The drain neck under a 10 litre spray tank needs a cap that also connects the suction hose. We need 300 a year. Datum: the neck's end face.

The neck is 46 across and stands 24 out of the tank, with a moulded 60° thread of 6 mm pitch, 1.7 high and 3.2 wide at its foot. It makes 1.75 turns and ends 7 from the face. A rubber ring, 45 x 29 and 2 thick, seals on the face when squeezed to 1.6. Inside it lies a strainer's rim, 28 across, that the cap keeps in place. On the axis goes a G1/4 hose elbow with 7 mm of thread and a 16 mm hexagon.

The tank is vented, so pressure is only the liquid's head, 0.05 bar in a hard landing. The operator takes the cap off by hand to clean the strainer, and it is always wet with crop chemicals.

Polypropylene stands up to the chemicals. At 300 a year I turn it from bar: a mould would need an unscrewing core for the inner thread, which so few caps wouldn't repay.

The cap is 56 across, with a skirt 19.5 deep and a bore of 46.8. The thread groove has 0.4 of play over the neck's, since a moulded thread varies. It runs out into a relief 5 wide, so the tool has somewhere to stop. About 2.8 mm of wall is left there between the flutes. Above the relief, a land 1.5 high at the bore's diameter keeps the rubber ring central.

The ceiling is 2.5 thick. The pressure pushes on it with only 8 N, but the elbow needs 7 mm of thread. A boss 22 across and 8 high brings the tapped length to 10.5 and gives the hexagon a full seat.

A wet glove would slip on a smooth skirt, so 16 flutes run along it, 5 wide and 0.8 deep, milled with a 10 mm cutter. They leave 2 mm of wall at the relief.

CAD program (CadQuery, mm):

```python
"""Outlet cap, drawn upside down: z points down, away from the tank, and z = 0 lies 1.6 below the neck's end face."""

import math
import cadquery as cq

NECK_PITCH = 6
BEAD_H = 1.7
BEAD_W = 3.2
BEAD_PLAY = 0.4
RELIEF_PLAY = 0.5
SUMP_D = 46
FILLER_H = 22
FILLER_WALL = 2.5
CAP_SEAT = 1.5
CAP_RELIEF = 5
OUTLET_D = 56
OUTLET_BOSS = 8
OUTLET_BOSS_D = 22
FLUTES = 16
FLUTE_D = 10
FLUTE_DEPTH = 0.8
G14 = (13.16, 1.337)


def tan(a):
    return math.tan(math.radians(a))


def bead(d, turns, play=0):
    """The thread on a neck of diameter d, grown by play; it starts at +x on z = 0."""
    def flank(height):
        return d / 2 + height, BEAD_W / 2 + play - height * tan(30)

    (root, wide), (crest, narrow) = flank(-0.5), flank(BEAD_H + play)
    helix = cq.Wire.makeHelix(NECK_PITCH, turns * NECK_PITCH, d / 2)
    return (
        cq.Workplane("XZ")
        .polyline([(root, -wide), (crest, -narrow), (crest, narrow), (root, wide)])
        .close()
        .sweep(helix, isFrenet=True)
    )


RUN_OUT = -CAP_SEAT - CAP_RELIEF / 2  # where a cap's thread ends


def screw_cap(d, neck_d):
    """The origin is the middle of its ceiling, on which the gasket lies; the thread runs out into a relief under it."""
    thread = bead(neck_d, 1, BEAD_PLAY)
    groove = thread.translate((0, 0, RUN_OUT - NECK_PITCH))
    for k in (2, 3):
        groove = groove.union(thread.translate((0, 0, RUN_OUT - k * NECK_PITCH)))

    bore = cq.Workplane("XY").circle(neck_d / 2 + BEAD_PLAY).extrude(-FILLER_H)
    relief = (
        cq.Workplane("XY", origin=(0, 0, -CAP_SEAT))
        .circle(neck_d / 2 + BEAD_H + RELIEF_PLAY)
        .extrude(-CAP_RELIEF)
    )
    return (
        cq.Workplane("XY", origin=(0, 0, FILLER_WALL))
        .circle(d / 2)
        .extrude(-FILLER_H)
        .faces(">Z")
        .edges()
        .fillet(FILLER_WALL)
        .cut(bore)
        .cut(relief)
        .cut(groove)
    )


boss = (
    cq.Workplane("XY", origin=(0, 0, FILLER_WALL))
    .circle(OUTLET_BOSS_D / 2)
    .extrude(OUTLET_BOSS)
)

cap = (
    screw_cap(OUTLET_D, SUMP_D)
    .union(boss)
    .faces(">Z")
    .workplane(origin=(0, 0, 0))
    .hole(G14[0])  # G1/4
    .polarArray((OUTLET_D + FLUTE_D) / 2 - FLUTE_DEPTH, 0, 360, FLUTES)  # flutes for a wet glove
    .hole(FLUTE_D)
)

result = cap
```
